To spread line on a reel's spool, this gear turns slowly and moves a slider 11 mm to and fro. It runs on a fixed 4 mm stud, 4.3 mm long, whose free end lies 7.1 mm left of the housing's middle plane and takes a 5 mm washer and a 2 mm screw. The stud's root stands in a round pocket in the housing's wall, 1.9 mm deep and 7.4 mm wide at its floor. A 17-tooth, module 0.5 spur gear drives it at 14.25 mm centre distance, with its face from 8.3 to 5.3 mm left of the plane; the slider's slot, 3.1 mm wide, begins at 4.9 mm. Allow for 29 N from the slider, in grease, and plan on 100,000 a year.

A centre distance of 14.25 mm at module 0.5 makes 57 teeth in all, so this gear has 40. A 3 mm pin set 5.5 mm off centre gives the slider its 11 mm.

Gear, pin and hub are one zinc die casting, so the pin needs no riveting. It reaches 2.6 mm into the slot. With 29 N at the middle of that contact, 1.7 mm from the root, the pin sees about 19 MPa.

The hub extends back along the stud for a long bearing, and its bore is finished to 4.1 mm. A recess in the front face takes washer and screw head, out of the slider's way. A ring-shaped hollow in the back leaves a 1.3 mm web and keeps the casting even.

The model, in FreeCAD:

```python
"""Oscillation gear."""

from math import acos, atan2, cos, degrees, pi, radians, sin, sqrt, tan

import FreeCAD as App
import Part
from FreeCAD import Vector

ROTOR_POSE = 4.5
AXLE_Z = 7
PINION_TEETH = 6
FACE_TEETH = 31
RATIO = FACE_TEETH / PINION_TEETH
SPUR_MODULE, SMALL_TEETH, CAM_TEETH, SPUR_X = 0.5, 17, 40, (-8.3, -5.3)
CAM_Z, THROW, CAM_PIN_D, STUD_D, STUD_X = 3, 5.5, 3, 4, (-11.4, -7.1)
CAM_Y = sqrt((SPUR_MODULE * (SMALL_TEETH + CAM_TEETH) / 2) ** 2 - (AXLE_Z - CAM_Z) ** 2)


def polar(r, angle):
    return Vector(r * cos(radians(angle)), r * sin(radians(angle)), 0)


def turned(profile):
    """An (r, z) profile, revolved."""
    points = [Vector(r, 0, z) for r, z in profile]
    face = Part.Face(Part.makePolygon(points + points[:1]))
    return face.revolve(Vector(0, 0, 0), Vector(0, 0, 1), 360)


def post(d, start, end, draft):
    """A round post or hole along the axis; d holds at its start, and it narrows by the draft."""
    end_r = d / 2 - abs(end - start) * tan(radians(draft))
    return turned([(0, start), (d / 2, start), (end_r, end), (0, end)])


def involute(module, teeth, z, backlash=0.08):
    """The cross-section of a 20 degree gear at height z, with a tooth on +x."""
    pitch_r = module * teeth / 2
    pressure = radians(20)
    root, tip = pitch_r - module * 1.25, pitch_r + module

    def half(r):
        roll = acos(min(pitch_r * cos(pressure) / r, 1))
        return degrees(pi / 2 / teeth - backlash / 2 / pitch_r + tan(pressure) - pressure - tan(roll) + roll)

    middle = (root + tip) / 2
    pitch = 360 / teeth
    edges = []
    for angle in (k * pitch for k in range(teeth)):
        root_start, tip_start = polar(root, angle - half(root)), polar(tip, angle - half(tip))
        tip_end, root_end = polar(tip, angle + half(tip)), polar(root, angle + half(root))
        next_root = polar(root, angle + pitch - half(root))
        edges += [
            Part.Arc(root_start, polar(middle, angle - half(middle)), tip_start).toShape(),
            Part.Arc(tip_start, polar(tip, angle), tip_end).toShape(),
            Part.Arc(tip_end, polar(middle, angle + half(middle)), root_end).toShape(),
            Part.Arc(root_end, polar(root, angle + pitch / 2), next_root).toShape(),
        ]
    return Part.Face(Part.Wire(edges)).translated(Vector(0, 0, z))


def oscillation_casting():
    """Its pin drives the slider."""
    line = degrees(atan2(CAM_Z - AXLE_Z, CAM_Y))
    rotation = line + 180 + (180 - (ROTOR_POSE / RATIO - line) * SMALL_TEETH) / CAM_TEETH
    teeth = (
        involute(SPUR_MODULE, CAM_TEETH, SPUR_X[0] + 0.3)
        .extrude(Vector(0, 0, SPUR_X[1] - SPUR_X[0] - 0.3))
        .rotated(Vector(0, 0, 0), Vector(0, 0, 1), rotation)
    )
    pin = Part.makeCylinder(CAM_PIN_D / 2, -2.3 - SPUR_X[1], Vector(0, THROW, SPUR_X[1]))
    groove = turned([(4.4, SPUR_X[0]), (8.2, SPUR_X[0]), (8, SPUR_X[1] - 1.3), (4.6, SPUR_X[1] - 1.3)])
    return (
        teeth
        .fuse(post(7, SPUR_X[0] + 0.3, STUD_X[0] + 0.05, 3))
        .fuse(pin)
        .cut(post(5.6, SPUR_X[1], STUD_X[1] - 0.1, 3))
        .cut(groove)
    )


bore = Part.makeCylinder((STUD_D + 0.1) / 2, STUD_X[1] - STUD_X[0], Vector(0, 0, STUD_X[0]))

result = oscillation_casting().cut(bore)
Part.show(result)
```
